Beside the rail of a scale launcher hangs the box that feeds the drone before launch. At 1/32 its face measures about 10 by 7 mm. Viewers 30 cm away should recognise two gauges, two cable outlets, a push button and a pair of handles. Nothing in it works.

Requirements, from the midpoint between two sockets on the rail's flat side, x forward along the rail:

- Rear socket at x −2.7: round, 1.3 mm across, 1.2 mm deep.
- Front socket at x +2.7: a slot, 1.3 mm high and 1.7 mm long, 1.2 mm deep.
- The rail's side is 3.2 mm high, centred on the sockets.
- The launcher's hinge cheek is centred at x −8.3 and reaches 0.9 mm forward from there; keep clear.
- Load: its own weight, under 0.01 N.
- Indoor shelf; 300 a year.

All the value is in the front face, so the box is resin-printed on its back, with the panel up and supports out of sight.

Two 1.1 mm pegs, 1.1 mm long and 5.4 mm apart, fit the sockets with 0.1 mm a side for glue. The round socket places the box and the slot takes up spacing error. The pegs stand on two straps that bear on the rail and hold the case 0.6 mm off it, so the case reads as a hung box.

The panel is 10.3 by 7.1 mm. Its rear edge stops 3.15 mm short of the hinge's centre line, clear of the cheek.

The details are relief, deep enough to cast shadows: gauges 2.3 mm across with sunk dials, hexagon-based outlets 1.1 mm high, a button 0.6 mm high, and handles of 0.6 mm rod. Their feet are thickened to 0.9 mm.

The model, in CadQuery:

```python
"""Connector box: x forward along the rail, y up, z outward from the rail's side, which lies at z 0. The origin is 0.2 mm below the midpoint between the sockets."""

import cadquery as cq

LEAD_IN = 0.3  # chamfer on the tip of each peg
PEG_D, PEG_L = 1.1, 1.1
WALL = 0.6  # thickness of the front panel
EDGE_BREAK = 0.15
BOX = (10, 6.8, 3.3)
BOX_R = 0.4
BOX_Z = -0.2
BOX_STANDOFF = 0.6
PANEL = (10.3, 7.1)
BOX_CASE_R, BOX_BACK_R = 1, 0.9
STRAP_X, STRAP_W, STRAP_PROUD, STRAP_R = 2.7, 1.2, 0.2, 1.1
GAUGE_AT, GAUGE_D, GAUGE_BORE, GAUGE_H, GAUGE_DEPTH = (2.05, 2), 2.3, 1.5, 0.45, 0.35
BUTTON_Y, BUTTON_D, BUTTON_H = -0.3, 1.1, 0.6
OUTLET_AT, OUTLET_NUT_D, OUTLET_NUT_H, OUTLET_D, OUTLET_H, OUTLET_BORE, OUTLET_DEPTH = (2.55, -2.1), 1.7, 0.6, 1.2, 1.1, 0.5, 0.4
GRAB_AT, GRAB_L, GRAB_D, GRAB_H, GRAB_BEND, GRAB_FOOT_D, GRAB_FOOT_H = (4, 0.3), 3.2, 0.6, 1, 0.5, 0.9, 0.3
LID, LID_Z, LID_DOMES, LID_DOME_R = (7.8, 0.4, 2), 1.9, (-3, -1.9), 0.35
LID_STUD_AT, LID_STUD_D, LID_STUD_H = (3.4, 2.4), 0.7, 0.4
SIDES = (1, -1)


def peg(at, way, d=PEG_D, length=PEG_L, edge=LEAD_IN):
    pin = cq.Workplane(cq.Plane(origin=at, normal=way)).circle(d / 2).extrude(length)
    tip = cq.selectors.DirectionMinMaxSelector(cq.Vector(*way), True)
    return pin.faces(tip).edges().chamfer(edge)


def boss(at, way, d, length):
    """A round stub that enters nothing: its edge is only broken."""
    return peg(at, way, d, length, EDGE_BREAK)


def grab_handle(x, z):
    path = (
        cq.Workplane("YZ", origin=(x, GRAB_AT[1], z))
        .moveTo(-GRAB_L / 2, 0)
        .lineTo(-GRAB_L / 2, GRAB_H - GRAB_BEND)
        .tangentArcPoint((GRAB_BEND, GRAB_BEND))
        .lineTo(GRAB_L / 2 - GRAB_BEND, GRAB_H)
        .tangentArcPoint((GRAB_BEND, -GRAB_BEND))
        .lineTo(GRAB_L / 2, 0)
    )
    handle = cq.Workplane("XY", origin=(x, GRAB_AT[1] - GRAB_L / 2, z)).circle(GRAB_D / 2).sweep(path)
    feet = (
        cq.Workplane("XY", origin=(x, GRAB_AT[1], z))
        .pushPoints([(0, s * GRAB_L / 2) for s in SIDES])
        .circle(GRAB_FOOT_D / 2)
        .extrude(GRAB_FOOT_H)
    )
    return handle.union(feet)


length, height, depth = BOX
face_z = BOX_STANDOFF + depth

# case
box = (
    cq.Workplane("XY", origin=(0, 0, BOX_STANDOFF))
    .box(length, height, depth, centered=(True, True, False))
    .edges("|Z")
    .fillet(BOX_CASE_R)
    .faces("<Z")
    .edges()
    .fillet(BOX_BACK_R)
)

# front panel
panel = (
    cq.Workplane("XY", origin=(0, 0, face_z - WALL))
    .box(*PANEL, WALL, centered=(True, True, False))
    .edges("|Z")
    .fillet(BOX_R)
)
box = box.union(panel)

for s in SIDES:
    # mounting strap with its peg
    strap = (
        cq.Workplane("XY", origin=(s * STRAP_X, 0, 0))
        .box(STRAP_W, height + 2 * STRAP_PROUD, depth, centered=(True, True, False))
        .edges("|X")
        .fillet(STRAP_R)
    )
    box = box.union(strap).union(peg((s * STRAP_X, -BOX_Z, 0), (0, 0, -1)))

    # gauge
    gauge = (
        cq.Workplane("XY", origin=(s * GAUGE_AT[0], GAUGE_AT[1], face_z))
        .circle(GAUGE_D / 2)
        .extrude(GAUGE_H)
        .faces(">Z")
        .workplane(centerOption="CenterOfMass")
        .hole(GAUGE_BORE, GAUGE_DEPTH)
    )
    box = box.union(gauge)

    # outlet
    outlet_at = (s * OUTLET_AT[0], OUTLET_AT[1], face_z)
    nut = cq.Workplane("XY", origin=outlet_at).polygon(6, OUTLET_NUT_D).extrude(OUTLET_NUT_H)
    outlet = (
        cq.Workplane("XY", origin=outlet_at)
        .circle(OUTLET_D / 2)
        .extrude(OUTLET_H)
        .faces(">Z")
        .workplane(centerOption="CenterOfMass")
        .hole(OUTLET_BORE, OUTLET_DEPTH)
    )
    box = box.union(nut.union(outlet))

    box = box.union(grab_handle(s * GRAB_AT[0], face_z))

box = box.union(boss((0, BUTTON_Y, face_z), (0, 0, 1), BUTTON_D, BUTTON_H))

# lid on top, with its stud and two domes
lid = cq.Workplane("XY", origin=(0, height / 2, LID_Z)).box(LID[0], 2 * LID[1], LID[2])
box = box.union(lid)
box = box.union(boss((LID_STUD_AT[0], height / 2 + LID[1], LID_STUD_AT[1]), (0, 1, 0), LID_STUD_D, LID_STUD_H))
for x in LID_DOMES:
    box = box.union(cq.Workplane("XY", origin=(x, height / 2, LID_Z + LID[2] / 2)).sphere(LID_DOME_R))

result = box
```
